We need a weather cover for the grip end of a motocross throttle cable. Measure everything from the end face of the twist-grip housing.

The housing's nose is D-shaped, 23 × 16.5 mm at that face, and widens 3° a side for at least 8 mm. Its corners are about 7 mm in radius at one end of the 23 mm and 1 mm at the other. The cable's axis is 1 mm from the middle, towards the large corners.

Outside the face stand a 12 mm hexagon nut, 3 mm thick, and an 11 mm hexagon adjuster, together up to 26 mm long. Then comes the 5 mm cable jacket, bare to at least 74 mm from the face. Cover the first 50 mm.

The rider pulls the cover back by hand to reach the nut, then pushes it home. Expect sun, mud, jet washing and −20 °C. Yearly need: 20,000.

Sun and ozone at the handlebar point to EPDM, and being pulled back by hand calls for thin, stretchy walls. It is compression moulded in one piece.

The head is a D-shaped pocket 8 mm deep with walls of about 2 mm. It follows the nose's 3° flare and is 0.5 mm smaller, so it grips by stretch. Behind it a cone reaches 57 mm from the housing's face, past the 50 mm asked. Its walls are 1.2 to 1.3 mm.

The room inside widens from 12.6 to 16.6 mm towards the head. That clears the nut's 13.9 mm corners, which lie at the wide end, and lets the rubber strip off its core. The tail is 3 mm thick, with a 4.5 mm bore that grips the jacket.

Bare jacket to 74 mm leaves 17 mm to slide back: 8 mm to clear the nose and 9 mm to bare the nut. Nothing latches the head to the housing, so a hard jet could lift it.

The model, in OpenSCAD:

```openscad
/*
Large boot.

The origin is on the cable's axis at the end of the tail; Z points to the housing, whose end face lies at Z = 57.
*/

$fn = 96;

JACKET_D = 5;
LEAD_IN = 0.4; // countersink at the mouth of the tail's bore
TAIL_D = 15;
CONE_D = 19;
CONE_L = 55;
RUBBER_EDGE = 0.6;
HEAD_W = 26.5;
HEAD_H = 20;
HEAD_L = 10;
HEAD_OFFSET = 1;
HEAD_ROUND = 9;
HEAD_CORNER = 2;
HEAD_EDGE = 1.5;
HEAD_FLARE = 3;
TAIL_WALL = 3;
CONE_WALL = 1.2;
BOOT_WALL = 2;
STRETCH = 0.5; // rubber bores are so much smaller than what they grip

floor = CONE_L + BOOT_WALL;
tail = (JACKET_D - STRETCH) / 2;

eps = 0.01;

// Points of an arc that rounds the lower edge of a wall leaning out by lean
function edge_arc(r, edge, lean, steps = 16) =
    let (x = r - edge * tan(45 - lean / 2))
    [for (i = [0:steps])
        let (a = -90 + (90 - lean) * i / steps)
        [x + edge * cos(a), edge + edge * sin(a)]];

// A cone that stands on its small end, with the lower edge rounded
module rounded_cone(h, r1, r2, edge) {
    rotate_extrude()
        polygon(concat(
            [[0, 0]],
            edge_arc(r1, edge, atan((r2 - r1) / h)),
            [[r2, h], [0, h]]
        ));
}

// One corner of the head, flared towards the top
module head_corner(r, edge) {
    flare = HEAD_L * tan(HEAD_FLARE);
    if (edge > 0)
        rounded_cone(HEAD_L, r, r + flare, edge);
    else
        cylinder(h = HEAD_L, r1 = r, r2 = r + flare);
}

// The flared, D-shaped head, from height z up, so much inside its outer face
module head(z, inset, edge = 0) {
    x = HEAD_W / 2 - inset;
    y = HEAD_H / 2 - inset;
    round_r = HEAD_ROUND - inset;
    corner_r = HEAD_CORNER - inset / 2;

    translate([-HEAD_OFFSET, 0, z])
        hull()
            for (side = [-1, 1]) {
                translate([x - round_r, side * (y - round_r), 0])
                    head_corner(round_r, edge);
                translate([corner_r - x, side * (y - corner_r), 0])
                    head_corner(corner_r, edge);
            }
}

module cone() {
    rounded_cone(floor, TAIL_D / 2, CONE_D / 2, RUBBER_EDGE);
}

// Pocket for the nose of the twist-grip housing, and room for adjuster and locknut
module pocket() {
    head(floor, BOOT_WALL);
}

module room() {
    translate([0, 0, TAIL_WALL])
        rounded_cone(
            floor - TAIL_WALL + eps,
            TAIL_D / 2 - CONE_WALL,
            CONE_D / 2 - CONE_WALL,
            RUBBER_EDGE
        );
}

// Countersunk bore for the cable's jacket
module bore() {
    rotate_extrude()
        polygon([
            [0, -eps],
            [tail + LEAD_IN + eps, -eps],
            [tail, LEAD_IN],
            [tail, TAIL_WALL + eps],
            [0, TAIL_WALL + eps]
        ]);
}

module boot() {
    difference() {
        union() {
            head(CONE_L, 0, HEAD_EDGE);
            cone();
        }
        pocket();
        room();
        bore();
    }
}

boot();
```
